Stations run rearward from the motor's mounting face. The shaft carries everything that turns and is also the output.

- Output: 14 mm, from −38 to the face; 5 × 5 × 25 mm key, M5 end thread.
- Front bearing 17 × 12 mm at 4.5; rear bearing 15 × 11 mm at 120.5.
- Rotor cores, bore 20 mm, from 22.5 to 114.5, with 4 mm wide tabs reaching in to radius 8.9 mm. Axially magnetised rings lie between them. A pressed ring, bore 19.9 mm, clamps them from behind, up to 119.
- Encoder hub, bore 14.02 mm, between 137 and 150.2; seal lip for 14 mm at 151.5 to 155.5.
- Brake hub, bore 11 mm, 172 to 184, with a 4 × 4 × 10 mm key; it must not slide off.
- Cover wall at 187.5.

Loads: 12 N m at the output, 6.1 N m at the brake hub, 290 N across at −19, 225 N along either way. The rotor's air gap is 0.1 mm. We build 10,000 a year.

Magnets surround this shaft, so ordinary steel would short their flux. Stainless 303 is barely magnetic and turns well. It is turned from bar, its keyways are milled and its seats ground.

The parts go on from both ends, so diameters fall away from a 21.8 mm collar. The collar stops the front bearing on one side and the first core on the other. The core seat is 19.96 mm: cores slide on, and the clamping ring is 0.06 mm tight. One long keyway takes all the tabs.

The keyways are weakest: 81 MPa at the output, 87 at the brake. Between the bearings the side load bends the shaft by about 0.005 mm, a twentieth of the air gap.

Journals are 0.01 mm over the bearings' bores, because the front ring's grip takes rearward thrust. A 9 mm groove behind the brake hub takes a clip. The tail ends at 186.6, 0.9 mm short of the cover.

CAD program (CadQuery, mm):

```python
"""Shaft."""

from math import radians, tan
import cadquery as cq

FRONT_L = 19.5
STATOR_L = 98
STATOR_Z = FRONT_L
TAP_DRILL = {2.5: 2.05, 3: 2.5, 4: 3.3, 5: 4.2}
LEAD_IN = 0.3
SHAFT_D, SHAFT_OUT = 13.99, 38
KEY_W = 5
KEY_L = 25
KEY_FLOOR = 4
END_THREAD, END_THREAD_L, END_DRILL_L = 5, 10, 13
MODULES = 4
CORE_L = 10.5
MAGNET_L = 2
MODULE_L = 2 * CORE_L + MAGNET_L
ROTOR_Z = STATOR_Z + (STATOR_L - MODULES * MODULE_L) / 2
CORE_BORE, CORE_SEAT_D, TAB_W, TAB_WAY_FLOOR = 20, 19.96, 4, 8.8
COLLAR_D, COLLAR_L = 21.8, 6  # the front bearing stops on one side of it, the first core on the other
FRONT_BEARING, REAR_BEARING = (17, 24.4, 40, 12), (15, 21.4, 35, 11)  # 6203, 6202: bore, inner ring, outside, width
BEARING_FIT, KEY_FIT = 0.01, 0.03  # m5 on the shaft, H7 in the brackets; keyways P9
FRONT_BEARING_Z = ROTOR_Z - COLLAR_L - FRONT_BEARING[3]
ROTOR_END = ROTOR_Z + MODULES * MODULE_L
REAR_BEARING_Z = ROTOR_END + COLLAR_L
JOURNAL_END = REAR_BEARING_Z + REAR_BEARING[3] + 1  # ends inside the bracket, so that the encoder's hub can be set 2 either way
BRAKE_HUB_Z = 172
BRAKE_HUB_L = 12
TAIL_D = 11.02
TAIL_END = 186.6
CENTRE_L = 2.5
BRAKE_KEY_W = 4
BRAKE_KEY_L = 10
BRAKE_KEY_FLOOR = 3
CLIP_GROOVE_D = 9
CLIP_GROOVE_W = 1.15
CLIP_PLAY = 0.1
CLIP_Z = BRAKE_HUB_Z + BRAKE_HUB_L + CLIP_PLAY
SHAFT_STEPS = [  # diameter, from, to
    (SHAFT_D, -SHAFT_OUT, FRONT_BEARING_Z - 0.5),
    (FRONT_BEARING[0] + BEARING_FIT, FRONT_BEARING_Z - 0.5, ROTOR_Z - COLLAR_L),
    (COLLAR_D, ROTOR_Z - COLLAR_L, ROTOR_Z),
    (CORE_SEAT_D, ROTOR_Z, REAR_BEARING_Z),
    (REAR_BEARING[0] + BEARING_FIT, REAR_BEARING_Z, JOURNAL_END),
    (SHAFT_D, JOURNAL_END, BRAKE_HUB_Z),
    (TAIL_D, BRAKE_HUB_Z, TAIL_END),
]
BRAKE_KEY_Z = BRAKE_HUB_Z + (BRAKE_HUB_L - BRAKE_KEY_L) / 2
KEYWAYS = [  # width, floor, from, to
    (KEY_W - KEY_FIT, KEY_FLOOR, -SHAFT_OUT - KEY_W, KEY_L - SHAFT_OUT),
    (TAB_W, TAB_WAY_FLOOR, ROTOR_Z - COLLAR_L / 2, REAR_BEARING_Z + TAB_W),
    (BRAKE_KEY_W - KEY_FIT, BRAKE_KEY_FLOOR, BRAKE_KEY_Z, BRAKE_KEY_Z + BRAKE_KEY_L),
]


def turned(profile):
    """The profile of (radius, height) points revolved about z."""
    return cq.Workplane("XZ").polyline(profile).close().revolve(360, (0, 0, 0), (0, 1, 0))


def ring(outside, bore, start, end):
    return cq.Workplane("XY").workplane(offset=start).circle(outside / 2).circle(bore / 2).extrude(end - start)


def tapped(size, mouth, thread_l, drill_l):
    """A blind tapped hole that ends in its drill's point."""
    r = TAP_DRILL[size] / 2
    steps = [(0, 0), (size / 2, 0), (size / 2, thread_l), (r, thread_l), (r, drill_l), (0, drill_l + r * tan(radians(20)))]
    return turned([(radius, mouth + depth) for radius, depth in steps])


profile = [(0, -SHAFT_OUT)]
for k, (d, start, end) in enumerate(SHAFT_STEPS):  # a lead-in wherever a part is pushed on
    r = d / 2
    profile += [(r - LEAD_IN, start), (r, start + LEAD_IN)] if k < 2 else [(r, start)]
    profile += [(r, end - LEAD_IN), (r - LEAD_IN, end)] if k > 2 else [(r, end)]
shaft = (
    turned(profile + [(0, TAIL_END)])
    .cut(ring(TAIL_D + 1, CLIP_GROOVE_D, CLIP_Z, CLIP_Z + CLIP_GROOVE_W))
    .cut(tapped(END_THREAD, -SHAFT_OUT, END_THREAD_L, END_DRILL_L))
    .cut(turned([(0, TAIL_END), (CENTRE_L * tan(radians(30)), TAIL_END), (0, TAIL_END - CENTRE_L)]))
)
for width, floor, start, end in KEYWAYS:
    shaft = shaft.cut(
        cq.Workplane("YZ")
        .workplane(offset=floor)
        .center(0, (start + end) / 2)
        .slot2D(end - start, width, 90)
        .extrude(CORE_BORE)
    )

result = shaft
```
